The right-hand end cover of a cutting gantry hides a drive and wiring. Its wall is a 2 mm steel sheet bent round three sides; your part closes the top and the side that faces the beam. The finished cover is lifted off upward with the beam and its cables in place.

u is outward from the rail's middle, v along the track from the truck's middle, h above the rail.
- Wall: outer faces at v -300, v 240 and u 417, outer corner radius 40, top edge at h 695. Its open side ends at u -85.
- Truck top at h 255.
- The beam enters through the open side. Its bellows run from v -284 to -15, up to h 673, and its back wall stands at v -5, up to h 585. Its lower flange, up to h 315, runs from v -288 to 25, with a strip on its front edge up to h 345. Lines follow from a cable tray that ends 9 mm short of the cover and reaches to v 161 and h 590.
- An emergency stop for a 22.3 mm hole, with a 64 mm collar, goes on top within 50 mm of the outer face. People strike it hard.

100 a year.

Top and inner side are one sheet with a single fold, so no seam runs along the edge above the beam. It is 2 mm DC01, the same gauge as the wall it is welded into, laser cut and folded, then coated with the wall.

The top fits inside the wall: 536 mm between its faces, with 38 mm radii at the outer corners. The inner side drops from h 695 to the truck's top at 255.

Its opening follows what passes through: up to h 682 over the beam, and up to 625 over the tray's lines as far as v 170. That leaves 4 to 9 mm round the bellows and 2 mm in front of the beam's flange. The opening has no lower edge, so the cover lifts straight off.

The stop button's hole is 42 mm from the outer face, which leaves 10 mm beside its collar. The nearby weld to the wall stiffens the sheet where it is struck.

CAD program (build123d, mm):

```python
"""Right lid."""

import math
from build123d import *

TRUCK_W = 170
TRUCK_H = 255
SHEET = 2
COVER_V, COVER_H, COVER_R = (-300, 240), (5, 695), 40
COVER_U = {-1: 332, 1: 417}  # the right cover is wider: the long chain's lines enter it
BEAM_OPENING, TRAY_OPENING, CHAIN_NOTCH = (-290, -10, 682), (170, 625), (8, 167, 110)
BUTTON_IN, BUTTON_V, BUTTON_HOLE = 42, -48, 22.3  # IEC 60947 push button hole
UP = (0, 0, 1)
RIGHT = (1, 0, 0)
BACK = (0, 1, 0)
FRONT = (0, -1, 0)
CUT = Mode.SUBTRACT
UNDER = (Align.CENTER, Align.CENTER, Align.MAX)
ACROSS_Y = Plane((0, 0, 0), RIGHT, FRONT)  # sketches in x and z


def seat(spot, way=UP):
    """A place on a face whose outward normal is way."""
    return Plane(origin=spot, z_dir=way).location


def block(xs, ys, zs, mode=Mode.ADD):
    with Locations(tuple((a + b) / 2 for a, b in (xs, ys, zs))):
        Box(*(abs(b - a) for a, b in (xs, ys, zs)), mode=mode)


def drill(d, spots, way, depth):
    with Locations(*[seat(spot, way) for spot in spots]):
        Cylinder(d / 2, depth, align=UNDER, mode=CUT)


def folded(plane, line, thickness, radius):
    """The section of a bent sheet whose middle follows line; radius is the inside of its bends."""
    points = [Vector(*point) for point in line]
    runs = [(b - a).normalized() for a, b in zip(points, points[1:])]
    lefts = [Vector(-run.Y, run.X) * thickness / 2 for run in runs]
    shifts = [lefts[0], *[(a + b) / (1 + a.normalized().dot(b.normalized())) for a, b in zip(lefts, lefts[1:])], lefts[-1]]
    with BuildSketch(plane, mode=Mode.PRIVATE) as section:
        corners = [p + s for p, s in zip(points, shifts)] + [p - s for p, s in zip(points, shifts)][::-1]
        Polygon(*[(corner.X, corner.Y) for corner in corners], align=None)
        for point, shift, before, after in zip(points[1:], shifts[1:], runs, runs[1:]):
            inward = shift * math.copysign(1, before.cross(after).Z)
            fillet(section.vertices().sort_by_distance(point + inward)[0], radius)
            fillet(section.vertices().sort_by_distance(point - inward)[0], radius + thickness)
    return section.sketch


side = 1

front, back, top, out, inner = COVER_V[0] + SHEET, COVER_V[1] - SHEET, COVER_H[1], COVER_U[side] - SHEET, -TRUCK_W / 2
line = [(inner + SHEET / 2, TRUCK_H), (inner + SHEET / 2, top - SHEET / 2), (out, top - SHEET / 2)]
with BuildPart(mode=Mode.PRIVATE) as lid:
    extrude(folded(ACROSS_Y.offset(-front), line, SHEET, SHEET), back - front, dir=BACK)
    fillet(lid.edges().filter_by(Axis.Z).group_by(Axis.X)[-1], COVER_R - SHEET)
    with BuildSketch(Plane.YZ.offset(inner)) as opening:
        Polygon((BEAM_OPENING[0], 0), (TRAY_OPENING[0], 0), TRAY_OPENING, (BEAM_OPENING[1], TRAY_OPENING[1]), BEAM_OPENING[1:], BEAM_OPENING[::2], align=None)
        fillet(opening.vertices().group_by(Axis.Y)[-1], 12)
    extrude(amount=SHEET, dir=RIGHT, mode=CUT)
    drill(BUTTON_HOLE, [(COVER_U[side] - BUTTON_IN, BUTTON_V, top)], UP, SHEET)
    if side < 0:
        block((inner, CHAIN_NOTCH[2]), CHAIN_NOTCH[:2], (0, top), CUT)  # notch behind the beam
        mirror(about=Plane.YZ, mode=Mode.REPLACE)

result = lid.part
```
